Fast steering reversals depend on light parts near the motor, and this wheel is the first one the motor drives. Heights are from the lower end of the gear it belongs to.

- Driven by a brass pinion: 9 teeth, module 0.3, 20°, profile shift +0.35, axis 9.0 mm away, toothed from −0.6 to 1.4 mm.
- Fixed rigidly to a steel pinion of 11 teeth, module 0.3, shift +0.4, whose lower end can be turned down and shortened to suit. That pinion runs on a fixed pin.
- Another wheel overlaps it from 1.65 mm up.
- A shaft 5.9 mm across stands 11 mm from its axis.
- Torque up to 58 mN·m, reversing; up to 7,000 rpm, greased.
- 10,000 a year.

Light but hard-wearing means aluminium 7075-T6; in steel the wheel would weigh nearly three times as much. The tooth load allows it: 58 / 7.65 = 7.6 N.

At module 0.3 a 9 mm centre distance holds 60 teeth in all, so the wheel has 51. Its shift is −0.35, the opposite of the pinion's. The tips come to 15.7 mm, which leaves about 0.2 mm to the neighbouring shaft.

The wheel is a flat disc 1.2 mm thick, 0.45 mm below the next wheel. It is turned, broached and hobbed.

The hole has the outline of the pinion's own teeth, cut down to 3.57 mm at the tips. It is made for a 3.6 mm stub, so the teeth act as a spline and the press fit holds it axially. A small countersink on one face leads the stub in.

The model, in build123d:

```python
"""Wheel A, drawn upside down: z = 0 is its upper face, where the pinion's stub enters, and z = 1.2 is the gear's lower end."""

import math
from typing import NamedTuple
from build123d import *

LEAD_IN = 0.3
PRESSURE_ANGLE = 20


class Gear(NamedTuple):
    module: float
    teeth: int
    shift: float
    width: float
    backlash: float = 0.02

    @property
    def pitch_d(self):
        return self.module * self.teeth

    @property
    def tip_d(self):
        return self.pitch_d + 2 * self.module * (1 + self.shift)

    @property
    def root_d(self):
        return self.tip_d - 4.5 * self.module


WHEEL_A = Gear(0.3, 51, -0.35, 1.2)
PINION_A = Gear(0.3, 11, 0.4, 3.5)
PINION_B = Gear(0.4, 10, 0.35, 4.4)
PINION_C = Gear(0.5, 10, 0.35, 6.7, 0.01)
STUB_D = {PINION_A: 3.6, PINION_B: 4.4, PINION_C: 5.5}
STUB_PILOT = {PINION_A: 3.0, PINION_B: 3.4, PINION_C: 4.1}
STUB_GRIP, FLANK_GRIP = 0.03, 0.01  # across the tips, and across each tooth


def polar(radius, angle):
    return radius * math.cos(angle), radius * math.sin(angle)


def turned(*outline):
    """A solid of revolution about z through (diameter, z) corners."""
    with BuildPart() as solid:
        with BuildSketch(Plane.XZ):
            Polygon(*[(d / 2, z) for d, z in outline], align=None)
        revolve(axis=Axis.Z)
    return solid.part


def countersink(d, z_mouth, way):
    """A 90 degree cone that is d across at z_mouth, and points up (1) or down (-1)."""
    return turned((0, z_mouth), (d, z_mouth), (0, z_mouth + way * d / 2))


def teeth(gear, tip_d=None, grip=0.0):
    """An involute outline with its first tooth on +x. tip_d shortens the teeth; grip thins them, for a hole that they are pressed into."""
    m, pressure, pitch = gear.module, math.radians(PRESSURE_ANGLE), 2 * math.pi / gear.teeth
    base, root, tip = gear.pitch_d / 2 * math.cos(pressure), gear.root_d / 2, (tip_d or gear.tip_d) / 2
    thickness = m * (math.pi / 2 + 2 * gear.shift * math.tan(pressure)) - gear.backlash - grip

    def half_angle(radius):
        roll = math.acos(base / radius)
        return thickness / gear.pitch_d + math.tan(pressure) - pressure - math.tan(roll) + roll

    foot = max(base, root + 0.4 * m)
    flank = [(r, half_angle(r)) for r in (foot, 0.55 * foot + 0.45 * tip, tip)]
    root_fillet = [flank[0], (root + 0.12 * m, half_angle(foot) + 0.1 * m / root), (root, half_angle(foot) + 0.35 * m / root)]
    arcs = [[(r, side * a) for r, a in arc] for arc in (flank, root_fillet) for side in (-1, 1)]
    arcs += [[(tip, side * half_angle(tip)) for side in (-1, 0, 1)], [root_fillet[-1], (root, pitch / 2), (root, pitch - root_fillet[-1][1])]]
    face = Face(Wire([Edge.make_three_point_arc(*[polar(r, k * pitch + a) for r, a in arc]) for k in range(gear.teeth) for arc in arcs]))
    return face if face.normal_at().Z > 0 else -face


def stub_hole(gear):
    with BuildSketch() as hole:
        add(teeth(gear, STUB_D[gear] - STUB_GRIP, FLANK_GRIP))
        Circle(STUB_PILOT[gear] / 2)
    return hole.face()


gear = WHEEL_A
on = PINION_A

with BuildPart() as wheel:
    extrude(teeth(gear), amount=gear.width)
    extrude(stub_hole(on), amount=gear.width, mode=Mode.SUBTRACT)
    add(countersink(STUB_PILOT[on] + 2 * LEAD_IN, 0, 1), mode=Mode.SUBTRACT)

result = wheel.part
```
